Please draw the motor pinion for the tool-flange axis of a welding robot. It halves the speed into a wheel of module 1.5 with 64 straight teeth, 20 degree pressure angle, at 72 mm centres.

The motor shaft is 16 mm in diameter with a key 5 mm wide, standing 2 mm proud. Measured from the shaft's shoulder, the shaft ends at 33 mm and the wheel's teeth lie between 20.9 and 34.9 mm. A screw and washer in the shaft's end will clamp the pinion against the shoulder, so the pinion must be longer than the shaft. Motor and pinion go in together through a 54 mm hole. Peak torque is 9.6 N m, speed up to 3,800 rpm, in grease. Yearly need: 400.

Half of 64 teeth gives 32, and 1.5 x (32 + 64) / 2 = 72 mm confirms the centres. The tip circle is 51 mm, so the pinion passes the 54 mm hole.

The teeth are 16 mm wide, from 20 to 36 mm off the shoulder. They overlap the wheel by about 1 mm on either side, so small errors along the shaft cost no contact. A 28 mm hub fills the first 20 mm and rests on the shoulder. At 36 mm overall the pinion stands 3 mm past the shaft, which lets the washer clamp it.

Peak tooth force is 9,600 / 24 = 400 N. Over 14 mm of contact the root sees about 400 / (14 x 1.5 x 0.365) = 52 MPa. Wear at speed matters more, so the steel is 16MnCr5, hobbed and case hardened. The bore is ground afterwards, to true it to the teeth.

The model, in CadQuery:

```python
"""Flange pinion. z = 0 is its toothed end, under the washer; the hub's end at z = 36 rests on the motor shaft's shoulder."""

import math
import cadquery as cq

BACKLASH = 0.1
module, count = 1.5, 32
width = 16
bore, chamfer = 16, 0.3
keyway = (5, 2.3)
hub = (28, 36)  # diameter, to z


def polar(radius, angle):
    return radius * math.cos(math.radians(angle)), radius * math.sin(math.radians(angle))


def teeth(module, count, low, high):
    """A 20 degree involute wheel, with a gap on +x."""
    pitch, rad = module * count / 2, math.radians(20)
    base, root, tip = pitch * math.cos(rad), pitch - 1.25 * module, pitch + module

    def half_gap(r):
        roll = math.acos(min(base / r, 1))
        return math.degrees((math.pi * module / 2 + BACKLASH) / 2 / pitch + math.tan(roll) - roll - math.tan(rad) + rad)

    form = max(base, pitch - 0.8 * module)
    flank = [(r, half_gap(r)) for r in (form, (form + tip) / 2, tip)]
    heel = [(root, half_gap(form) - math.degrees(0.4 * module / root)), (root + 0.13 * module, half_gap(form) - math.degrees(0.11 * module / root)), flank[0]]

    wheel = cq.Workplane("XY", origin=(0, 0, low)).moveTo(*polar(root, -heel[0][1]))
    for k in range(count):
        gap, following = 360 * k / count, 360 * (k + 1) / count
        for r, a in heel:
            wheel = wheel.lineTo(*polar(r, gap + a))
        wheel = wheel.threePointArc(*(polar(r, gap + a) for r, a in flank[1:]))
        wheel = wheel.lineTo(*polar(tip, following - flank[2][1]))
        wheel = wheel.threePointArc(*(polar(r, following - a) for r, a in flank[1::-1]))
        for r, a in heel[1::-1]:
            wheel = wheel.lineTo(*polar(r, following - a))
    return wheel.close().extrude(high - low)


hub_d, length = hub
key_width, key_depth = keyway

wheel = teeth(module, count, 0, width).union(
    cq.Workplane("XY", origin=(0, 0, width)).circle(hub_d / 2).extrude(length - width)
)

# the bore, with a chamfer at both ends
r = bore / 2
wheel = wheel.cut(
    cq.Workplane("XZ")
    .polyline([(0, 0), (r + chamfer, 0), (r, chamfer), (r, length - chamfer), (r + chamfer, length), (0, length)])
    .close()
    .revolve(360, (0, 0, 0), (0, 1, 0))
)

# the keyway, on +x
wheel = wheel.cut(cq.Workplane("XY").box(r + key_depth, key_width, length, centered=(False, True, False)))

result = wheel
```
